- Empties the sample chamber of a Soxhlet extractor by itself, each time 80 to 130 ml of solvent has gathered. It must trip fully even when liquid arrives slowly, not trickle over.
- Datum: the extractor's axis; heights from the rim of the flask below.
- Chamber: 40 mm bore, 44 mm outside, floor at 72.5 mm. A thimble 94 mm long stands on the floor, and the liquid must stay below its rim.
- Two level stubs, 6 mm outside, splayed 16.2° either side of straight back. The inlet, on the left, ends 22 mm from the axis at 75 mm; the outlet, on the right, ends 17 mm from it at 48 mm.
- An upright tube of 14 mm stands 46 mm behind the axis.
- Hexane, acetone and ethanol, up to their boiling points.
- Needed: 1,800 a year.

The crest's height sets the wash and the bore decides whether it trips. With the crest at 156 mm, 83.5 mm above the floor, the chamber holds 12.57 cm² x 8.35 cm = 105 ml, less the thimble and its sample. The thimble's rim is at 166.5 mm, 10.5 mm above the crest.

In a wide tube a slow feed runs over the crest as a thin stream and never fills it. These solvents have a capillary length near 1.7 mm at room temperature. A bore of 3 mm is less than twice that, so cool liquid bridges it and the siphon starts. Heat takes this margin away: hexane at its boiling point, with 0.0134 N/m and 613 kg/m³, has √(0.0134 / (613 x 9.81)) = 1.5 mm, and twice that is only the bore itself. So a slow feed of hot hexane may still trickle over. Before the 1,800 are made, one siphon must be tried with hexane close to boiling at the slowest feed; if it trickles, the bore must come down to 2.5 mm, with a wall of 1.75 mm. Outside it is 6 mm, like the stubs.

The tube is borosilicate 3.3, bent hot and fused on. All bends have a radius of 9 mm, 1.5 diameters, which keeps the bore open. The U at the crest therefore puts the legs 18 mm apart, and the splayed stubs meet them there. With the legs 31 mm behind the axis, the crest clears the chamber by 6 mm and the upright tube by 5 mm.

The model, in build123d:

```python
"""Siphon."""

from math import atan2, cos, degrees, hypot, radians, sin
from build123d import *

CHAMBER_FLOOR = 72.5
TUBE_D = 6
TUBE_R = 9
SIPHON_WALL = 1.5
SIPHON_Y = 31
SIPHON_CREST = 156
SIPHON_IN = CHAMBER_FLOOR + 2.5
SIPHON_OUT = 48
SIPHON_STUB = (22, 17)
SIPHON_SPLAY, SIPHON_REACH = degrees(atan2(TUBE_R, SIPHON_Y)), hypot(TUBE_R, SIPHON_Y)


def bent(d, wall, start, heading, toward, moves):
    """A tube along feeds, turns about itself and bends (angle, radius)."""
    at, way, side, edges = Vector(start), Vector(heading), Vector(toward), []
    for word, size, *radius in moves:
        if word == "TURN":
            side = side.rotate(Axis((0, 0, 0), way), size)
            continue
        if word == "FEED":
            edges.append(Edge.make_line(at, at + way * size))
        else:
            axis = Axis((0, 0, 0), way.cross(side))
            edges.append(Edge.make_circle(*radius, Plane(at + side * radius[0], -side, axis.direction), 0, size))
            side = side.rotate(axis, size)
        at, way = edges[-1] @ 1, edges[-1] % 1
    return hollow(Wire(edges), d, d - 2 * wall)


def hollow(path, d, bore):
    with BuildPart() as part:
        with BuildSketch(Plane(path @ 0, z_dir=path % 0)):
            Circle(d / 2)
            Circle(bore / 2, mode=Mode.SUBTRACT)
        sweep(path=path)
    return part.part


def splayed(side, r=1, z=0):
    """A point in the upright plane of the siphon's rising (-1) or falling (1) leg."""
    return side * r * sin(radians(SIPHON_SPLAY)), r * cos(radians(SIPHON_SPLAY)), z


SIPHON = (TUBE_D, SIPHON_WALL, splayed(-1, SIPHON_STUB[0], SIPHON_IN), splayed(-1), (0, 0, 1),
          [("FEED", SIPHON_REACH - TUBE_R - SIPHON_STUB[0]), ("BEND", 90, TUBE_R), ("FEED", SIPHON_CREST - SIPHON_IN - 2 * TUBE_R),
           ("TURN", 90 - SIPHON_SPLAY), ("BEND", 180, TUBE_R), ("FEED", SIPHON_CREST - SIPHON_OUT - 2 * TUBE_R),
           ("TURN", SIPHON_SPLAY - 90), ("BEND", 90, TUBE_R), ("FEED", SIPHON_REACH - TUBE_R - SIPHON_STUB[1])])

result = bent(*SIPHON)
```
